Carry one 100 mm silicon wafer, 0.525 mm thick, face up through acid and alkali baths at 20 to 180 °C, without metal, in a beaker with a 140 mm mouth; liquid must reach the wafer's back even when the part stands on the flat bottom, a wafer that floats up 15 mm must settle back, and tweezers need 4 mm of height under its edge. From the centre of the underside, a handle's axis stands at y = 61 mm and its 14.8 mm shoulder seats at z = 29 mm; below it come a plug 10.6 mm across and 4.5 mm long with a 0.4 mm radius at its root, a 1 mm lead-in cone and an M10 × 1.5 thread from 7 to 23 mm down, sealed from the bath. Held there, the part takes a 15 N knock at its far edge, or sideways on its top edge; 400 are needed yearly, without moulds.

These baths at 180 °C point to PTFE, and with no mould the tray is milled from sintered plate.

A ring and centre pad hold the wafer 4.5 mm above the floor, and the ring stops 12 mm short of the round edge to admit tweezers. Four tabs and the handle's boss surround a 101.3 mm pocket. Their straight walls rise 15 mm above the wafer, and the gaps between them let the tweezers in.

Eighty 4 mm holes drain the floor. A 0.8 mm groove underneath keeps some of them open on a flat bottom.

A 5 mm floor would see 15 N × 102 mm / 198 mm³ = 7.7 MPa beside the boss, and a 3.1 mm tab, pushed along its tip, 15 × 24 / 34 = 10.6 MPa. PTFE at 180 °C yields at about 3 MPa, so both would fail the 15 N knock in the hottest bath, the floor by 2.6 times and the tabs by 3.5. The floor is therefore 8 mm thick and the tabs 6 mm: that gives 15 × 105 / 636 = 2.5 MPa and 15 × 21 / 130 = 2.4 MPa.

The socket is blind, with 1.5 mm left below it. Its 10.5 mm bore grips the 10.6 mm plug to keep liquid out. At 126.2 mm long, the tray passes the beaker's mouth.

The model, in CadQuery:

```python
"""Tray."""

from math import atan2, cos, degrees, hypot, radians, sin, tan
import cadquery as cq

WAFER_D = 100
POCKET_D = WAFER_D + 1.3  # wafer pocket 100, for a SEMI M1 wafer of 100 x 0.525
LEAD_IN = 1  # chamfer on tabs and boss that guides the wafer in
TRAY_D = 113.3  # leaves tabs 6 thick, to take a knock in the hottest bath
TRAY_H = 29
FLOOR = 8  # for the same knock
FOOT_CHAMFER = 1  # under the rim
GROOVE_W = 16  # under the two middle rows of holes
GROOVE_DEPTH = 0.8
EDGE_BREAK = 0.3
SEAT_H = FLOOR + 4.5  # ring and pad carry the wafer at this height
RING_OD = 76
RING_ID = 52.5
PAD_D = 20
TABS = 4
TAB_FIRST = 45  # degrees from +x to the middle of the first tab
TAB_SPAN = 30
BOSS_AT = 90  # degrees from +x
BOSS_SPAN = 36
HANDLE_Y = 61
FLANK_ANGLE = 36  # each flank of the boss, from its middle plane
NOSE_R = 8.5  # round nose behind the rod
BLEND_R = 8
DRAIN_D = 4
DRAIN_PITCH = 9.6
DRAIN_ROWS = 10
NOTCH_W = 3  # where a hole breaks out of the ring's inner wall
THREAD_D = 10  # ISO 261 M10
THREAD_PITCH = 1.5
THREAD_L = 16
CORE_D = THREAD_D - THREAD_PITCH
BORE_D = 10.5  # the tap passes without scoring it
PLUG_D = BORE_D + 0.1
PLUG_L = 4.5
PLUG_LEAD = 1
ROOT_R = 0.4
MOUTH_D = PLUG_D + 2 * ROOT_R
BORE_DEPTH = PLUG_L + PLUG_LEAD + THREAD_PITCH
SPIGOT_L = BORE_DEPTH + THREAD_L
TAP_DEPTH = SPIGOT_L + 1.5 * THREAD_PITCH
CORE_DEPTH = TAP_DEPTH + 1.5 * THREAD_PITCH


def drain_places():
    """The points of the square grid whose holes lie wholly inside the pocket."""
    line = [(i - (DRAIN_ROWS - 1) / 2) * DRAIN_PITCH for i in range(DRAIN_ROWS)]
    return [(x, y) for y in line for x in line if hypot(x, y) < (POCKET_D - DRAIN_D) / 2]


def drains_at_ring(side):
    """Radius and angle of the holes that cut the ring's inner wall, from the ring (1) or from the channel (-1)."""
    polar = [(hypot(x, y), degrees(atan2(y, x))) for x, y in drain_places()]
    return [(r, angle) for r, angle in polar if 0 < side * (r - RING_ID / 2) < DRAIN_D / 2]


def wall_sectors():
    """The angles at which each tab and the boss begin and end, anticlockwise."""
    walls = [(TAB_FIRST + k * 360 / TABS, TAB_SPAN) for k in range(TABS)] + [(BOSS_AT, BOSS_SPAN)]
    return sorted((middle - span / 2, middle + span / 2) for middle, span in walls)


def tray_outline(height):
    """The round floor, with the boss's two flanks and nose blended into it."""
    apex_y = HANDLE_Y + NOSE_R / sin(radians(FLANK_ANGLE))
    base_y = RING_OD / 2
    half_base = (apex_y - base_y) * tan(radians(FLANK_ANGLE))
    boss = (
        cq.Workplane("XY")
        .polyline([(-half_base, base_y), (half_base, base_y), (0, apex_y)])
        .close()
        .extrude(height)
    )
    return (
        cq.Workplane("XY")
        .circle(TRAY_D / 2)
        .extrude(height)
        .union(boss)
        .edges("|Z").edges(">>Y[-2]").fillet(BLEND_R)
        .edges("|Z").edges(">Y").fillet(NOSE_R)
    )


# Floor, tabs and boss
tray = tray_outline(FLOOR)
rim = tray_outline(TRAY_H).cut(cq.Workplane("XY").circle(POCKET_D / 2).extrude(TRAY_H))
for ends in wall_sectors():
    corners = [(TRAY_D * cos(radians(a)), TRAY_D * sin(radians(a))) for a in ends]
    sector = cq.Workplane("XY").polyline([(0, 0)] + corners).close().extrude(TRAY_H)
    tray = tray.union(rim.intersect(sector))

# Ring and pad
ring = (
    cq.Workplane("XY")
    .circle(RING_OD / 2)
    .circle(RING_ID / 2)
    .extrude(SEAT_H)
    .faces(">Z").edges().chamfer(EDGE_BREAK)
)
pad = cq.Workplane("XY").circle(PAD_D / 2).extrude(SEAT_H).faces(">Z").edges().chamfer(EDGE_BREAK)
tray = tray.union(ring).union(pad)

# Broken edges
tray = tray.faces("<Z").edges().chamfer(FOOT_CHAMFER)
tray = tray.faces(">Z").edges().chamfer(EDGE_BREAK)

# Lead-in for the wafer
tray = tray.cut(
    cq.Workplane(
        obj=cq.Solid.makeCone(
            POCKET_D / 2, POCKET_D / 2 + LEAD_IN, LEAD_IN, pnt=cq.Vector(0, 0, TRAY_H - LEAD_IN)
        )
    )
)

# Groove through which the inner channel fills and drains while the tray stands
tray = tray.cut(
    cq.Workplane("XY").box(2 * TRAY_D, GROOVE_W, GROOVE_DEPTH, centered=(True, True, False))
)

# Drain holes, through floor and supports alike; their deburred mouths are drawn sharp
tray = tray.cut(cq.Workplane("XY").pushPoints(drain_places()).circle(DRAIN_D / 2).extrude(TRAY_H))

# Notches, squared off to leave no feather edges
for r, angle in drains_at_ring(1):
    notch = (
        cq.Workplane("XY")
        .box(DRAIN_D, NOTCH_W, SEAT_H - FLOOR, centered=(False, True, False))
        .translate((r - DRAIN_D, 0, FLOOR))
        .rotate((0, 0, 0), (0, 0, 1), angle)
    )
    tray = tray.cut(notch)

# Blind socket: bore for the plug, thread and core hole
socket = (
    cq.Workplane("XZ", origin=(0, HANDLE_Y, TRAY_H))
    .polyline([
        (0, 0),
        (MOUTH_D / 2, 0),
        (BORE_D / 2, -(MOUTH_D - BORE_D) / 2),
        (BORE_D / 2, -BORE_DEPTH),
        (THREAD_D / 2, -BORE_DEPTH),
        (THREAD_D / 2, -TAP_DEPTH),
        (CORE_D / 2, -TAP_DEPTH),
        (CORE_D / 2, -CORE_DEPTH),
        (0, -CORE_DEPTH),
    ])
    .close()
    .revolve(360, (0, 0, 0), (0, 1, 0))
)
tray = tray.cut(socket)

result = tray
```
